Tens and hundreds of a pipette's volume are shown by two wheels, one above the other behind a window. I want a single design for both places, so 8,000 a year for 4,000 instruments.

Each wheel has 5.9 mm of height. From the bottom of that space:

- **Axle:** a plastic hub, 10.0 mm in diameter under the lower wheel and narrowing to 9.8 mm at the top of the upper one.
- **Pinion that drives the wheel:** eight teeth, module 0.7, axis 9.8 mm from the wheel's. Its teeth reach up to 0.8 mm. Each carry is a quarter turn and must advance the wheel by one digit of ten.
- **Pinion that the lower wheel drives:** the same gear on the same axis. Four of its teeth start at 3.8 mm, the four between them at 5.0 mm. It makes a quarter turn for each full turn of the wheel and must stand still otherwise.
- **Frame:** bore 15.5 mm.

The friction should be low without service. The wheels go through steam at 121 °C.

A quarter turn of the driving pinion is two teeth, and it must give a tenth of a turn here. The wheel therefore has 20 teeth. At module 0.7 their pitch circle is 14 mm, which with the pinion's 5.6 mm gives the 9.8 mm between axes.

These teeth fill the lowest 1.1 mm, so the pinion's 0.8 mm stays clear of the drum. The drum above is 15 mm across and 3.6 mm high, with ten digits π x 15 / 10 = 4.7 mm apart.

On the upper end stand only two teeth, with a notch between them in the drum's edge. Once a turn they carry the next pinion two teeth on. At all other times its long teeth ride on the drum and hold it still. On the hundreds wheel this end has nothing to drive, but keeping it lets one mould serve both places.

From ten identical marks the volume couldn't be read, so the drum bears digits, 2 mm high: 0 at the model's +Z, then 1 to 9 in turn, starting toward +Y. They stay below 3.8 mm, where the next pinion's long teeth begin to ride on the drum. That leaves 3.8 - 1.1 = 2.7 mm, and the digits stand in the middle of it, from 1.45 to 3.45 mm; above marks that end at 2.3 mm there would be only 1.5 mm.

The digits are hot-stamped after moulding, about 0.1 mm deep, with a black foil that bears the steam. Moulded ones would hold the drum fast in a mould that opens along the axis.

The bore narrows from 10.2 to 10.08 mm as draft and runs with 0.1 to 0.16 mm a side on the hub. The wheel is 5.87 mm high, 0.03 mm less than its space. PVDF moulds these small teeth, slides easily and bears the steam.

The model, in CadQuery:

```python
"""Digit wheel. Its axis is X: x = 0 is the bottom of its space and +X is up. The pinions lie toward -Z, the window toward +Z."""

import cadquery as cq

WHEEL_PITCH = 5.9
DRUM_R = 7.5
DRUM_L = 3.6
TOOTH_L = 1.1
HUB_R = 5
WHEEL_TOOTH = ((6, 0.58), (7, 0.48), (DRUM_R - 0.005, 0.24))
DRUM_TOP, HUB_L = TOOTH_L + DRUM_L, WHEEL_PITCH - 0.03
CARRY_NOTCH_L = 1.2
DIGIT_X, DIGIT_H, DIGIT_W, STROKE_W = 2.45, 2, 1.2, 0.3  # DIGIT_X is midway between the drum's foot and the next pinion's teeth at 3.8
DIGIT_FLOOR_R = DRUM_R - 0.12
# The strokes of 0 to 9: a is the top one, b to f follow clockwise, g is in the middle
DIGITS = ("abcdef", "bc", "abdeg", "abcdg", "bcfg", "acdfg", "acdefg", "abc", "abcdefg", "abcdfg")


def across(x):
    """The plane square to the pipette's axis at x; its own x and y are Y and Z."""
    return cq.Workplane("YZ", origin=(x, 0, 0))


def turned(*outline):
    """Revolves an outline of (x, radius) about the X axis."""
    return cq.Workplane("XY").polyline(outline).close().revolve(360, (0, 0, 0), (1, 0, 0))


def teeth(shape, hub, angles, x0, x1):
    """A hub with teeth at angles that count from -Z."""
    (r0, w0), (r1, w1), (r2, w2) = shape
    tooth = (
        across(x0)
        .moveTo(r0, -w0)
        .threePointArc((r1, -w1), (r2, -w2))
        .lineTo(r2, w2)
        .threePointArc((r1, w1), (r0, w0))
        .close()
        .extrude(x1 - x0)
    )
    body = across(x0).circle(hub).extrude(x1 - x0)
    for angle in angles:
        body = body.union(tooth.rotate((0, 0, 0), (1, 0, 0), angle - 90))
    return body


def digits():
    """What the hot stamp sinks into the drum: 0 at +Z, then 1 to 9, starting toward +Y. Seen from outside with +X up, they stand upright."""
    side, end = (DIGIT_W - STROKE_W) / 2, (DIGIT_H - STROKE_W) / 2
    bar, post = (STROKE_W, DIGIT_W), (end + STROKE_W, STROKE_W)
    strokes = {
        "a": (end, 0, bar),
        "b": (end / 2, -side, post),
        "c": (-end / 2, -side, post),
        "d": (-end, 0, bar),
        "e": (-end / 2, side, post),
        "f": (end / 2, side, post),
        "g": (0, 0, bar),
    }
    body = cq.Workplane("XY")
    for digit, names in enumerate(DIGITS):
        for name in names:
            x, y, size = strokes[name]
            stroke = cq.Workplane("XY", origin=(DIGIT_X + x, y, DRUM_R - 0.5)).rect(*size).extrude(1)
            body = body.union(stroke.rotate((0, 0, 0), (1, 0, 0), -36 * digit))
    return body.cut(turned((0, 0), (0, DIGIT_FLOOR_R), (HUB_L, DIGIT_FLOOR_R), (HUB_L, 0)))


def drum():
    """A drum with its digits, and the notch and two teeth that make the carry."""
    body = turned((TOOTH_L, 0), (TOOTH_L, DRUM_R - 0.04), (DRUM_TOP - CARRY_NOTCH_L, DRUM_R), (DRUM_TOP, DRUM_R), (DRUM_TOP, 5.8), (HUB_L, 5.8), (HUB_L, 0))
    notch = (
        across(DRUM_TOP - CARRY_NOTCH_L)
        .polyline([(6.2, -0.4), (7.6, -0.95), (7.6, 0.95), (6.2, 0.4)])
        .close()
        .extrude(CARRY_NOTCH_L)
        .rotate((0, 0, 0), (1, 0, 0), 18 - 90)
    )
    return (
        body.cut(digits())
        .union(teeth(WHEEL_TOOTH, 6.15, (9, 27), DRUM_TOP, DRUM_TOP + TOOTH_L))
        .cut(notch)
    )


result = (
    drum()
    .union(teeth(WHEEL_TOOTH, 6.15, range(9, 360, 18), 0, TOOTH_L))
    .cut(turned((0, 0), (0, HUB_R + 0.1), (WHEEL_PITCH, HUB_R + 0.04), (WHEEL_PITCH, 0)))
)
```
